Behind this front door of a floor scrubber stand its power electronics; it opens by hand through 100° and takes knocks and splashes. Measured from the point on the door jamb's centre line 614 above the floor, the jamb leans back 9° and hinge and magnet need a gap of 8; four M5 hinge screws lie 223 to the right at 106, 29, -49 and -126 up the jamb, one M5 magnet striker 222 to the left at 26, and a lock bracket takes two M5 screws from below, 101 ahead, 196 down and 109 and 131 to the left. The outside continues a rounded nose whose tip lies 159, 131 and 77 ahead at heights of -174, 36 and 246, nothing may hang lower than -196, where a laser scanner looks out, the flat underside of a water tank overhangs the back of the door's top at 248 and reaches 20 ahead, and 400 are needed a year.

The outside curves both ways, which rules out folded sheet, and 400 a year don't pay for a large injection tool. Rotational moulding in HDPE gives a closed hollow body with a 5 mm wall. Its two skins stiffen each other, so it needs no frame.

The back is flat and leans 9°, 8 off the jamb, so the hinge and the magnet fit in the gap. The bottom edge ends exactly at -196 and carries a lip 28 high, whose underside takes the lock bracket. The top front edge is rounded 18, the edges round the back 4.

Seven holes of 12 are drilled for blind welded bosses with M5 inserts: four for the hinge, one for the striker and two for the lock. A screw straight into a 5 mm wall would soon strip in daily use.

The top falls 9° toward the back, so on a plain top, water that drips from the tank above runs into the electronics' bay. A bead of 4 mm HDPE rod, 434 long, is therefore welded across the top with hot air, 7 ahead of its back edge. It is sunk 1 and stands 3 high. Its ends reach 7 onto the rounded edge, so that the water leaves there and runs down the outside. The tank clears the top by 7, which leaves 4 over the bead as the door swings.

Once the bosses are in, a body without a vent is airtight: from 20 to 50 °C the air in it swells by a tenth and bows the flat back. A vent hole of 3 is therefore drilled in the underside, on the centre line and 85 ahead.

The model, in build123d:

```python
"""Door. x runs forward from the rear axle, y to the left, z up from the floor; the brief's datum lies at (915.2, 0, 614)."""

import functools
import math
from bisect import bisect
from build123d import *

UP, DOWN, AHEAD, BACK, LEFT, RIGHT = (0, 0, 1), (0, 0, -1), (1, 0, 0), (-1, 0, 0), (0, 1, 0), (0, -1, 0)
SIDES = (-1, 1)  # right, left
CLEAR = {3: 3.4, 4: 4.5, 5: 5.5, 6: 6.6, 8: 9, 10: 11}
BOSS = {5: (12, 11), 6: (15, 15), 8: (19, 19), 16: (28, 16)}  # spin-welded plugs: diameter, length. Each holds an insert over its whole length, shut off from the water; the largest is a threaded port
PILOT_D = 1.9
COVER_WALL = 5
BODY_HALF, BODY_REAR, TAPER_X = 310, -200, 640
SILL_Z = 344
NOSE_Z = 142
SLOT_Z = 350
SEAM_Z = 803
NOSE = [(100, BODY_HALF, 1110, 2.95), (325, BODY_HALF, 1104, 2.95),  # the foot has draft
        (440, BODY_HALF, 1074, 2.45), (650, BODY_HALF, 1046, 2.3),
        (770, BODY_HALF, 1024, 2.2), (860, BODY_HALF, 992, 2.2), (950, BODY_HALF, 942, 2.2)]
DOOR_LEAN, JAMB_X, HINGE_GAP = 9, 957, 8
BAY_HALF = 195
BAY_WAIST_Z, BAY_DRAFT = 470, 1.5  # the bay is narrowest where the mould's two cores meet
BULKHEAD_X = (622, 690)
STEP_X, EAR_Z = -52, (846, 934)
DOOR_Z, DOOR_BROW_R, LIP_Z = (418, 849), 18, 446
DRIP_BEAD = (4, 434, 7, 1)  # a rod welded across the door's top: diameter, length, how far ahead of the back edge, how deep it is sunk
VENT_D, VENT_AT = 3, (1000, 0)  # in the door's underside; it lets the air in the body swell
LIP = [(880, 268), (930, 268, 40), (1012, 220, 40), (1066, 154, 120), (1088, 50, 200)]
DOOR_HINGE_Y, DOOR_HINGE_Z, DOOR_HINGE_LENGTH, CATCH_AT = -253, 614, 310, (222, 640)
HINGE_R = HINGE_GAP / 2
LEAF_T = 2
LEAF_HOLE_X = 30
LOCK_AT = (120, 392)
LOCK_X = 992
LOCK_BRACKET = (44, 3, 24)
FILLER_AT, FILLER_D = (-125, 252), 50
OUTLET_AT = (973, 238)
OUTLET_D = 16
OUTLET_HEADINGS = (-135, 180)
SIGHT_TOP = (-120, 824)
TOP_HALF = 298
TOP_X = (18, 624)
SHOULDER_Z, SEAT_Z, LID_X = 934, 1214, (58, 556)
TANK_REAR = STEP_X + 5
LID_HINGE_Y, LID_HINGE_LENGTH = -282, 460
HEAD_X = TOP_X[1]
HEAD_Z = SHOULDER_Z + 1
CAMERA_Z = 1052
FACETS = [(0, 20, 921, 0), (21, 24, 904, 132), (58, 27, 832, 283)]  # heading, overhang, and a point at the cameras' height
PEEP_D = 16
CAMERA_SCREWS = (54, 36)
LATCH_DROP = 110
HATCH_D, HATCH_Y, HATCH_Z = 114, (-140, 140, 0), 1085  # a hand hole behind each camera
HEAD_SCREWS = [(s * 240, z) for s in SIDES for z in (1135, 1190)]  # above the highest water
CONDUIT_X, CONDUIT_D, CONDUIT_Z = 770, 40, (820, 950)
POD_Y = (200, 324)
POD_BOLTS = [(-110, 285), (125, 285), (55, 240)]
TANK_BOLTS = [(x, s * 255) for x in (-150, 160) for s in SIDES]
NOSE_BOLTS = [(x, s * y) for x, y in ((1005, 180), (1070, 60)) for s in SIDES]
SUCTION_D = 38
COVER_KNOBS = [(s * 230, z) for s in SIDES for z in (400, 620)]
PANEL_SCREWS = [(s * 230, z) for s in SIDES for z in (680, 775)]
TIE_X = (85, 312, 565)
TIE_Y = (-150, 0, 150)
TIE_REACH = 34
PIPE_X = 500
PIPE_D = 50
BLOWER_SCREWS = [(x, s * 72) for x in (352, 400) for s in SIDES]
INLET_AT = (205, 1150)
DRAIN_AT = (10, 60)
DRAIN_CAP_AT, DRAIN_CLIP_REACH = (256, 1190), 32  # the hose's end hangs above the highest water
HIGH_SWITCH_AT, LOW_SWITCH_AT = (40, 1100), (835, 215)
BOX_POSTS = [(s * 170, z) for s in SIDES for z in (832, 905)]
PANEL_HOLE_D = 22.5
PANEL_KEY_D = 3.2
PANEL_KEY = Pos(PANEL_HOLE_D / 2, 0)
HEAD_STOP_AT = (700, 1120)
CONSOLE_BOLTS = [(s * y, z) for s in SIDES for y, z in ((118, 1046), (76, 1200))]
PLATE_BOLTS = [(s * 166, z) for s in SIDES for z in (470, 750)]


def polar(r, degrees):
    return r * math.cos(math.radians(degrees)), r * math.sin(math.radians(degrees))


def corners_of(width, height, centre=(0, 0)):
    return [(centre[0] + s * width / 2, centre[1] + t * height / 2) for s in SIDES for t in SIDES]


def at(x, y, z, way=UP, x_dir=None):
    """A place whose own z points that way."""
    return Plane((x, y, z), x_dir=x_dir or (LEFT if abs(Vector(way).normalized().X) > 0.99999 else (Vector(AHEAD) - Vector(way).normalized() * Vector(way).normalized().X)), z_dir=way).location


def spots(points, level, way=UP):
    """Places on a face that looks along an axis; the points are its other two coordinates."""
    k = [abs(v) for v in way].index(1)
    return [at(*p[:k], level, *p[k:], way) for p in points]


def moved(places, by):
    """The same places, further out along their own z."""
    return [p * Pos(0, 0, by) for p in places]


def within(outer, inner):
    return [a * b for a in outer for b in inner]


def both(half, index=0):
    """Half an outline and its mirror image; index names the coordinate that changes sign."""
    return [*half, *(tuple(-v if k == index else v for k, v in enumerate(c)) for c in reversed(half))]


def outline(corners, inset=0.0):
    """A face through corners (u, v) or (u, v, radius); inset moves every side inward."""
    rows = [(Vector(c[0], c[1]), c[2] if len(c) > 2 else 0) for c in corners]
    if sum(a[0].cross(b[0]).Z for a, b in zip(rows, rows[1:] + rows[:1])) < 0:
        rows.reverse()
    turns = []
    for (before, _), (p, r), (after, _) in zip(rows[-1:] + rows[:-1], rows, rows[1:] + rows[:1]):
        a, b = (p - before).normalized(), (after - p).normalized()
        turn = math.atan2(a.cross(b).Z, a.dot(b))
        p += (Vector(-a.Y, a.X) + Vector(-b.Y, b.X)) * (inset / (1 + a.dot(b)))
        r = max(r - inset * math.copysign(1, turn), 0) if r else 0
        run = r * math.tan(abs(turn) / 2)
        turns.append((p - a * run, a, p + b * run))
    edges = []
    for (start, way, end), (following, _, _) in zip(turns, turns[1:] + turns[:1]):
        if (end - start).length > 1e-6:
            edges.append(Edge.make_tangent_arc(start, way, end))
        if (following - end).length > 1e-6:
            edges.append(Edge.make_line(end, following))
    return Face(Wire(edges))


def across(corners, inset=0.0, y0=-500, y1=500):
    """A side outline (x, z) drawn out from y0 to y1."""
    return Solid.extrude(Plane.XZ.offset(-y0) * outline(corners, inset), (0, y1 - y0, 0))


def rod(d, start, end):
    start, end = Vector(start), Vector(end)
    return Solid.make_cylinder(d / 2, (end - start).length, Plane(start, z_dir=end - start))


def sharp_edges(solid):
    """The edges at which two faces meet with a crease."""
    faces = {}
    for face in solid.faces():
        for edge in face.edges():
            faces.setdefault(edge, []).append(face)
    return [e for e, f in faces.items() if len(f) == 2 and f[0].normal_at(e @ 0.5).dot(f[1].normal_at(e @ 0.5)) < 0.97]


def eased(rows, where):
    """The row at a place between the given rows, on curves that never overshoot them."""
    rates = [[(v - u) / (b[0] - a[0]) for u, v in zip(a, b)] for a, b in zip(rows, rows[1:])]
    slopes = [rates[0], *([2 * p * q / (p + q) if p * q > 0 else 0 for p, q in zip(a, b)] for a, b in zip(rates, rates[1:])), rates[-1]]
    k = min(max(bisect([r[0] for r in rows], where) - 1, 0), len(rows) - 2)
    h = rows[k + 1][0] - rows[k][0]
    t = (where - rows[k][0]) / h
    return [(1 + 2 * t) * (1 - t) ** 2 * a + t * (1 - t) ** 2 * h * p + t * t * (3 - 2 * t) * b + t * t * (t - 1) * h * q
            for a, b, p, q in zip(rows[k], rows[k + 1], slopes[k], slopes[k + 1])][1:]


def nose_point(rows, degrees, z):
    """The skin at height z, from 0 degrees at the tip to 90 where the straight side begins."""
    half, tip, n = eased(rows, z)
    c, s = polar(1, degrees)
    r = (abs(c) ** n + abs(s) ** n) ** (-1 / n)
    return Vector(TAPER_X + (tip - TAPER_X) * r * c, half * r * s, z)


def nose_normal(rows, degrees, z):
    around = nose_point(rows, degrees + 0.01, z) - nose_point(rows, degrees - 0.01, z)
    return around.cross(nose_point(rows, degrees, z + 0.5) - nose_point(rows, degrees, z - 0.5)).normalized()


def nose_section(rows, z, wall, rear):
    points = []
    for degrees in range(-90, 91, 10):
        normal = nose_normal(rows, degrees, z)
        flat = Vector(normal.X, normal.Y)
        points.append(nose_point(rows, degrees, z) - flat * (wall / flat.dot(flat)))
    step = (eased(rows, z)[1] - TAPER_X) * math.radians(10)
    curve = Edge.make_spline(points, [Vector(step, 0), Vector(-step, 0)], parameters=list(range(len(points))), scale=False)
    corners = [points[-1], Vector(rear, points[-1].Y, z), Vector(rear, points[0].Y, z), points[0]]
    return Wire([curve, *(Edge.make_line(a, b) for a, b in zip(corners, corners[1:]))])


@functools.cache
def skin(wall=0.0):
    """The flowing outside of the lower body and the door, or what lies a wall's thickness inside it."""
    return Solid.make_loft([nose_section(NOSE, z, wall, BODY_REAR - 50) for z in range(NOSE[0][0], NOSE[-1][0] + 1, 25)])


def jamb_x(z):
    """The leaning face of the lower body on which the door shuts."""
    return JAMB_X - (z - SLOT_Z) * math.tan(math.radians(DOOR_LEAN))


def bay_half(z):
    return BAY_HALF + abs(z - BAY_WAIST_Z) * math.tan(math.radians(BAY_DRAFT))


def on_bay_wall(x, z, side):
    return at(x, side * bay_half(z), z, (0, -side, math.copysign(math.tan(math.radians(BAY_DRAFT)), z - BAY_WAIST_Z)))


@functools.cache
def door_form(wall=0.0):
    (z0, z1), (ahead, rise) = DOOR_Z, polar(1, DOOR_LEAN)
    back = HINGE_GAP / ahead
    side = across([(jamb_x(z0) + back, z0), (1200, z0), (jamb_x(z1) + back + 300 * ahead, z1 + 300 * rise), (jamb_x(z1) + back, z1)], wall)
    lip = lambda z, inset: Plane.XY.offset(z) * outline(both(LIP, 1), inset).outer_wire()
    ledge = LIP_Z - wall * math.tan(math.radians(20))
    with BuildPart() as form:
        add(skin(wall))
        add(side, mode=Mode.INTERSECT)
        fillet(form.faces().sort_by(Axis.Z)[-1].edges().sort_by(SortBy.LENGTH)[-1], DOOR_BROW_R - wall)
        add(Solid.make_loft([lip(z0 - 5, wall), lip(ledge, wall), lip(ledge + 36, wall + 36 * math.tan(math.radians(40)))], ruled=True) & side)
        if not wall:
            fillet([e for e in sharp_edges(form.part) if e.center().Z < z0 + 1 or abs(e.center().X - jamb_x(e.center().Z) - back) < 1], 4)
    return form.part


def facet_plane(heading, overhang, x, y, z=CAMERA_Z):
    """A facet of the head, its normal outward and down."""
    (c, s), (flat, drop) = polar(1, heading), polar(1, overhang)
    return Plane((x, y, z), x_dir=(-s, c, 0), z_dir=(c * flat, s * flat, -drop))


def on_jamb(y, z, out=0.0):
    """A place on the door's jamb: its own x to the left, its own z out of the jamb."""
    ahead, rise = polar(1, DOOR_LEAN)
    return at(jamb_x(z), y, z, (ahead, 0, rise), LEFT) * Pos(0, 0, out)


def leaf_holes(length, moving):
    """The four screw places of a hinge leaf, on its inner face; the two leaves' screws miss each other."""
    way = 1 if moving else -1
    return [at(LEAF_HOLE_X, way * (HINGE_R - LEAF_T), length * k / 8 + way * 10, (0, -way, 0)) for k in (-3, -1, 1, 3)]


LID_HINGE = Plane((sum(LID_X) / 2, LID_HINGE_Y, SEAT_Z + HINGE_R), x_dir=LEFT, z_dir=AHEAD).location
DOOR_HINGE = on_jamb(DOOR_HINGE_Y, DOOR_HINGE_Z, HINGE_R) * Rot(90, 0, 0)
LID_LEAVES = [within([LID_HINGE], leaf_holes(LID_HINGE_LENGTH, moving)) for moving in (False, True)]
DOOR_LEAVES = [within([DOOR_HINGE], leaf_holes(DOOR_HINGE_LENGTH, moving)) for moving in (False, True)]
CATCH, STRIKER = on_jamb(*CATCH_AT), on_jamb(*CATCH_AT, HINGE_GAP) * Rot(180, 0, 0)
TIES = [Pos(x, 0, SEAM_Z) for x in TIE_X]
TIE_WALL_HOLES, TIE_TANK_HOLES = [Pos(0, 0, -SEAM_Z) * on_bay_wall(0, SEAM_Z - TIE_REACH, s) for s in SIDES], spots([(0, y) for y in TIE_Y], 0, DOWN)
LOCK_SCREWS = [(LOCK_X + LOCK_BRACKET[2], LOCK_AT[0] + s * 11) for s in SIDES]
DRAIN_CAP = at(TOP_X[0], *DRAIN_CAP_AT, BACK, LEFT)
DRAIN_CLIP_HOLE, HEAD_STOP = DRAIN_CAP * Pos(-DRAIN_CLIP_REACH, 0), at(HEAD_STOP_AT[0], TOP_HALF, HEAD_STOP_AT[1], LEFT)
EAR_SLOPE = (EAR_Z[1] - EAR_Z[0]) / (STEP_X - BODY_REAR)
FILLER = at(*FILLER_AT, EAR_Z[0] + EAR_SLOPE * (FILLER_AT[0] - BODY_REAR), (-EAR_SLOPE, 0, 1))
OUTLETS = [at(OUTLET_AT[0], s * OUTLET_AT[1], NOSE_Z, DOWN, (*polar(1, heading), 0)) for s, heading in zip(SIDES, OUTLET_HEADINGS)]
SIGHT_ELBOW = at(SIGHT_TOP[0], -BODY_HALF, SIGHT_TOP[1], RIGHT, (-1, 0, -2))
LOW_SWITCH, HIGH_SWITCH = on_bay_wall(*LOW_SWITCH_AT, -1), at(TOP_X[1], *HIGH_SWITCH_AT, AHEAD)
CAMERAS = [facet_plane(s * h, o, x, s * y).location for s, (h, o, x, y) in ((-1, FACETS[1]), (1, FACETS[1]), (1, FACETS[0]))]
CAMERA_HOLES = within(CAMERAS, spots(corners_of(*CAMERA_SCREWS), 0))
LATCH = CAMERAS[2] * Pos(0, -LATCH_DROP)
INSERTS = {
    "Solution tank": {8: spots(TANK_BOLTS, SILL_Z, DOWN) + spots(NOSE_BOLTS, NOSE_Z, DOWN) + spots(COVER_KNOBS, BODY_REAR, BACK),
                      6: spots(PLATE_BOLTS, BULKHEAD_X[1], AHEAD) + spots(PANEL_SCREWS, BODY_REAR, BACK) + within(TIES, TIE_WALL_HOLES),
                      5: moved(DOOR_LEAVES[0], -LEAF_T) + [CATCH], OUTLET_D: [*OUTLETS, SIGHT_ELBOW, LOW_SWITCH]},
    "Recovery tank": {8: spots(CONSOLE_BOLTS, TOP_X[0], BACK),
                      6: within(TIES, TIE_TANK_HOLES) + spots(BLOWER_SCREWS, SEAM_Z, DOWN) + spots(BOX_POSTS, TANK_REAR, BACK),
                      5: moved(LID_LEAVES[0], -LEAF_T) + [DRAIN_CLIP_HOLE], OUTLET_D: [HIGH_SWITCH]},
    "Head": {6: spots(HEAD_SCREWS, HEAD_X, BACK)},
    "Door": {5: moved(DOOR_LEAVES[1], -LEAF_T) + [STRIKER] + spots(LOCK_SCREWS, DOOR_Z[0], DOWN)},
    "Lid": {5: moved(LID_LEAVES[1], -LEAF_T)},
    "Left pod": {8: spots(POD_BOLTS, POD_Y[0], RIGHT)},
    "Right pod": {8: spots(POD_BOLTS, -POD_Y[0], LEFT)},
}
PORTS = {
    "Solution tank": [(FILLER_D, [FILLER], 10)],
    "Recovery tank": [(PIPE_D, [at(PIPE_X, 0, SEAM_Z, DOWN)], 10), (SUCTION_D, [at(*DRAIN_AT, SEAM_Z, DOWN), at(TOP_X[0], *INLET_AT, BACK)], 10),
                      (CONDUIT_D, [at(CONDUIT_X, 0, SHOULDER_Z)], SHOULDER_Z - CONDUIT_Z[0]), (CLEAR[6], spots(HEAD_SCREWS, TOP_X[1], AHEAD), 10)],
    "Head": [(CONDUIT_D + 6, [at(CONDUIT_X, 0, HEAD_Z, DOWN)], 7), (CLEAR[4], CAMERA_HOLES, 7), (PEEP_D, CAMERAS[2:], 7), (PILOT_D, [LATCH], 7),
             (PANEL_KEY_D, [HEAD_STOP * PANEL_KEY], 7), (PANEL_HOLE_D, [HEAD_STOP], 7), (HATCH_D, spots([(y, HATCH_Z) for y in HATCH_Y], HEAD_X, BACK), 7)],
    "Door": [(VENT_D, spots([VENT_AT], DOOR_Z[0], DOWN), 7)],
}


def hole_list(name):
    return [(BOSS[m][0], places, 10) for m, places in INSERTS[name].items()] + PORTS.get(name, [])


def drill_moulding(name):
    add([p * rod(d, (0, 0, 1), (0, 0, -depth)) for d, places, depth in hole_list(name) for p in places], mode=Mode.SUBTRACT)


def drip_bead():
    """It keeps water on the door's top from running over the back edge."""
    (d, length, reach, sunk), (ahead, rise) = DRIP_BEAD, polar(1, DOOR_LEAN)
    up = d / 2 - sunk
    x = jamb_x(DOOR_Z[1]) + HINGE_GAP / ahead + reach * ahead - up * rise
    z = DOOR_Z[1] + reach * rise + up * ahead
    return rod(d, (x, -length / 2, z), (x, length / 2, z))


with BuildPart() as part:
    add(door_form())
    add(drip_bead())
    add(door_form(COVER_WALL), mode=Mode.SUBTRACT)
    drill_moulding("Door")

result = part.part
```
